A crawler's camera swings on an upright tilt shaft. One arm above and one below join shaft hub, camera housing and lamp. Datum: tilt axis; x forward, on the plane where hub and housing lie flush.

- Hub: 22 mm round, four M2 threads at x = ±4.5, y = ±6.5. A 10 mm pilot stands 3.5 mm high, and a plug seats on its end.
- Housing: from x = 25 to 69, M3 threads at x = 44 and 56, y = ±6.5.
- Lamp: stands on the arm's far side from x = 10 to 32.7, with M3 threads at x = 18, y = ±6.5. At the upper arm, the hub's block fills the space beneath these points.
- Torque: 1.2 N m at most.
- For narrow pipes the upper arm comes off with its lamp, and no seal may open.
- Sewage; 400 a year.

Hub and housing are flush, so the arm can be a flat bar. It is milled from 6061, 3.5 mm thick like the pilot is high, so that the plug still seats. It is 24 mm wide with round ends and stops at x = 66, just behind the housing's front.

The load is small: 1.2 N m at 50 mm is 24 N on the housing's four screws. The hub's four M2 screws sit only 7.9 mm from the axis and take 152 N, or 38 N each; tightened to 500 N each, they hold 75 N each by friction at 0.15. A 10.1 mm hole on the pilot centres the arm.

The lamp's screws come from beneath, where the hub's block leaves no room for heads. They are countersunk and end flush. All other screws go in from outside, so arm and lamp come off together; every hole is a plain one outside the sealed spaces. The two arms are the same piece, turned over. The outer edges have a 0.6 mm chamfer.

In sewage, bare 6061 corrodes where it touches the stainless hub and screws. So the arm is anodised, 20 µm thick, after milling; that takes about 0.02 mm off the 10.1 mm hole, which still passes the pilot.

The part in build123d (millimetres):

```python
"""Tilt arm. x runs backward here, so the arm reaches forward along -x; z = 0 is the plane of hub and housing, and z runs outward.
Its pilot is the upper hub's boss, or the tilt shaft's lower end. The upper one comes off with its lamp, here called pod, for DN200, and no seal is broken.
Milled from 6061, then anodised 0.02 thick; the sizes are those before anodising."""

from build123d import *

CLEARANCE = {1.6: 1.8, 2: 2.4, 2.5: 2.9, 3: 3.4, 4: 4.5, 5: 5.5, 6: 6.6, 8: 9}
SINK = {1.6: 0.8, 3: 1.7, 4: 2.3}  # countersinks for ISO 7046 M1.6 and for ISO 10642
TILT_D = 10
HUB_SCREW = (4.5, 6.5)
ARM_W, ARM_T, ARM_L, ARM_SCREW_X, ARM_SCREW_Y = 24, 3.5, 54, (-56, -44), 6.5
POD_BACK = 10
POD_FOOT_X = 8


def corners(u, v):
    return [(a * u, b * v) for a in (-1, 1) for b in (-1, 1)]


def facing(normal, at=0):
    """The plane square to a side of a piece, with that coordinate: (x, y) on top, (x, z) on the flanks, (y, z) on the ends.
    One of the two runs backward on -Z, +Y and -X."""
    x_dir, z_dir = {"+Z": ((1, 0, 0), (0, 0, 1)), "-Z": ((1, 0, 0), (0, 0, -1)), "-Y": ((1, 0, 0), (0, -1, 0)), "+Y": ((1, 0, 0), (0, 1, 0)),
                    "+X": ((0, 1, 0), (1, 0, 0)), "-X": ((0, -1, 0), (-1, 0, 0))}[normal]
    return Plane([abs(c) * at for c in z_dir], x_dir, z_dir)


HUB_SCREWS = corners(*HUB_SCREW)
ARM_SCREWS = [(x, s * ARM_SCREW_Y) for x in ARM_SCREW_X for s in (-1, 1)]
POD_FEET = [(-POD_BACK - POD_FOOT_X, s * ARM_SCREW_Y) for s in (-1, 1)]
DOWN = (Align.CENTER, Align.CENTER, Align.MAX)


def holes(plane, points, d, depth, lead=0):
    """Holes into the face that the plane looks out of, with a lead-in chamfer."""
    with Locations(plane):
        with Locations(*points):
            Cylinder(d / 2, depth, align=DOWN, mode=Mode.SUBTRACT)
            if lead:
                Cone(d / 2, d / 2 + lead, lead, align=DOWN, mode=Mode.SUBTRACT)


with BuildPart() as arm:
    with BuildSketch():
        with Locations((-ARM_L / 2, 0)):
            SlotCenterToCenter(ARM_L, ARM_W)
    extrude(amount=ARM_T)
    chamfer(arm.edges().group_by(Axis.Z)[-1], 0.6)
    top = facing("+Z", ARM_T)
    holes(top, ARM_SCREWS, CLEARANCE[3], ARM_T)
    holes(top, HUB_SCREWS, CLEARANCE[2], ARM_T)
    holes(facing("-Z"), POD_FEET, CLEARANCE[3], ARM_T, SINK[3])
    holes(facing("-Z"), [(0, 0)], TILT_D + 0.1, ARM_T, 0.3)

result = arm.part
```
